Between a carriage's floor plate and the round deck that a robot is bolted to, something has to carry the load and leave room for cables inside. The deck's underside lies 342 mm above the floor plate, the deck is 1,460 mm across, and the threaded holes for the robot's bolts go right through it on a 1,300 mm circle. The robot weighs about 6 t with its load, tips with up to 85 kNm in any direction and twists with up to 60 kNm. Cable harnesses pass level through the front and the rear, 169 mm above the floor plate, in rubber bushes made for 96 mm holes. Both plates are weldable steel. Ten a year are needed.

Because the robot tips in any direction, I want the same stiffness all round, and a cylinder gives that where a square box would be soft in the middle of its sides. At 1,440 mm outside it clears the bolts on their 1,300 mm circle and leaves 10 mm of deck outside for the weld.

I take 15 mm S235 plate, plasma-cut flat, rolled and closed with one seam. Tipping puts 85 kNm / (π × 712² × 15) = 3.6 MPa into the wall, the weight under 1 MPa and the twist 1.3 MPa. Strength is no question. The thickness is there for stiffness and for sound welds to two heavy plates.

The two 96 mm cable holes lie opposite each other on one line. Together they take 4 per cent of the girth, so they need no collars. They are cut in the flat blank, before rolling.

The model, in build123d:

```python
"""Drum. z = 0 is the hall floor, 511 mm below the top of the carriage's floor plate, on which the drum stands."""

from build123d import *

def both(size):
    return -size, size


def facing(way, level, u=0, v=0):
    """The plane that looks along way at that level; u and v are its origin's other two coordinates, in the order x, y, z."""
    sign = 1 if way[0] == "+" else -1
    origin, x_dir, z_dir = {"X": ((level, u, v), (0, 1, 0), (sign, 0, 0)), "Y": ((u, level, v), (1, 0, 0), (0, sign, 0)), "Z": ((u, v, level), (1, 0, 0), (0, 0, sign))}[way[1]]
    return Plane(origin, x_dir, z_dir)


SEAT_Z = 900
SLEEPER = (200, 1760, 20)
GROUT_T = 10
SLEEPER_TOP = GROUT_T + SLEEPER[2]
BEAM_H = 350
BEAM_TOP = SLEEPER_TOP + BEAM_H
PAD_T = 24
PAD_TOP = BEAM_TOP + PAD_T
GUIDE_H = 70
WELD_STOCK = 3
SLED_Z = PAD_TOP + GUIDE_H
SLED_T = 40 - WELD_STOCK
SLED_TOP = SLED_Z + SLED_T
DECK_T = 50 - WELD_STOCK
DECK_Z = SEAT_Z - DECK_T
DRUM_D, PLATE = 1440, 15
CABLE_PORT_D, DRUM_PORT_Z = 96, 680  # cable ways, front and rear


def boss(d, z0, z1, plane=Plane.XY, points=((0, 0),), mode=Mode.ADD):
    add([plane * Solid.make_cylinder(d / 2, abs(z1 - z0), Plane((x, y, min(z0, z1)))) for x, y in points], mode=mode)


def bore(d, z0, z1, plane=Plane.XY, points=((0, 0),)):
    boss(d, z0, z1, plane, points, Mode.SUBTRACT)


with BuildPart() as drum:
    boss(DRUM_D, SLED_TOP, DECK_Z)
    bore(DRUM_D - 2 * PLATE, SLED_TOP, DECK_Z)
    bore(CABLE_PORT_D, *both(DRUM_D), facing("+X", 0, 0, DRUM_PORT_Z))

result = drum.part
```
